This is the jaw of a hand tool that pushes brake pistons home: it bears flat on single pistons 30 to 55 mm across, or on pairs up to 45 mm across at 50 mm centres, and enters a caliper opening of 135 × 70 mm, where up to 6.5 mm of thickness is free for it. A steel stud carries it at its centre, with a shoulder 20 mm across (21 on the opposite jaw) against the inner face and a soft end 7.4 mm square, with 1.5 mm corner radii, that passes 17 N m; nothing may stand proud of the working face. The worst load is 5 kN at 25 mm from the centre, among salt and brake dust, and 16,000 are needed a year.

The off-centre load sets the thickness. Beyond the stud's shoulder it bends the plate with 5,000 × 15 = 75,000 N mm. At 4 mm thick and 61 mm high that is 460 MPa on average, so I choose C45 hardened to 40 HRC, which yields at about 1000.

The outline is 121 × 61 mm: higher than the largest piston, long enough for the pairs, and clear of the opening. The long edges slope down to blunt ends 41 mm high, with rounded corners.

The stud's soft end suggests riveting. A 7.5 mm square hole keys the plate, and an 11 mm countersink in the working face takes the head, so the face stays flush.

At 16,000 a year the plate is blanked from strip. The hole is wider than the strip is thick, so it can be pierced, and one die serves both jaws. The working face's rim is rounded by 0.4 mm. A black finish follows hardening.

The model, in CadQuery:

```python
"""Pressure plate. The inner face lies on z = 0, the working face below it."""

import cadquery as cq

PLATE_L, PLATE_H, PLATE_T = 121, 61, 4
PLATE_FLAT, PLATE_END = 67, 41  # straight part of the long edges; height of the blunt ends
PLATE_CORNER_R, PLATE_BREAK_R, PLATE_EDGE_R = 3, 20, 0.4
SINK_D = 11
SQUARE, SQUARE_R = 7.5, 1.5  # the square hole keys the plate on the stud's end


def turned(points):
    """A body of revolution about Z; points are (radius, z)."""
    return cq.Workplane("XZ").polyline(points).close().revolve(360, (0, 0, 0), (0, 1, 0))


half = [(PLATE_L / 2, PLATE_END / 2), (PLATE_FLAT / 2, PLATE_H / 2), (-PLATE_FLAT / 2, PLATE_H / 2), (-PLATE_L / 2, PLATE_END / 2)]
plate = (
    cq.Workplane("XY")
    .polyline(half + [(-x, -y) for x, y in half])
    .close()
    .extrude(-PLATE_T)
)
plate = plate.edges("|Z").filter(lambda e: abs(e.Center().y) > PLATE_H / 2 - 0.1).fillet(PLATE_BREAK_R)
plate = plate.edges("|Z").filter(lambda e: abs(e.Center().x) > PLATE_L / 2 - 0.1).fillet(PLATE_CORNER_R)
plate = plate.faces("<Z").edges().fillet(PLATE_EDGE_R)

square = cq.Workplane("XY").rect(SQUARE, SQUARE).extrude(-PLATE_T).edges("|Z").fillet(SQUARE_R)
sink = turned([(0, -PLATE_T), (SINK_D / 2, -PLATE_T), (0, SINK_D / 2 - PLATE_T)])

result = plate.cut(square).cut(sink)
```
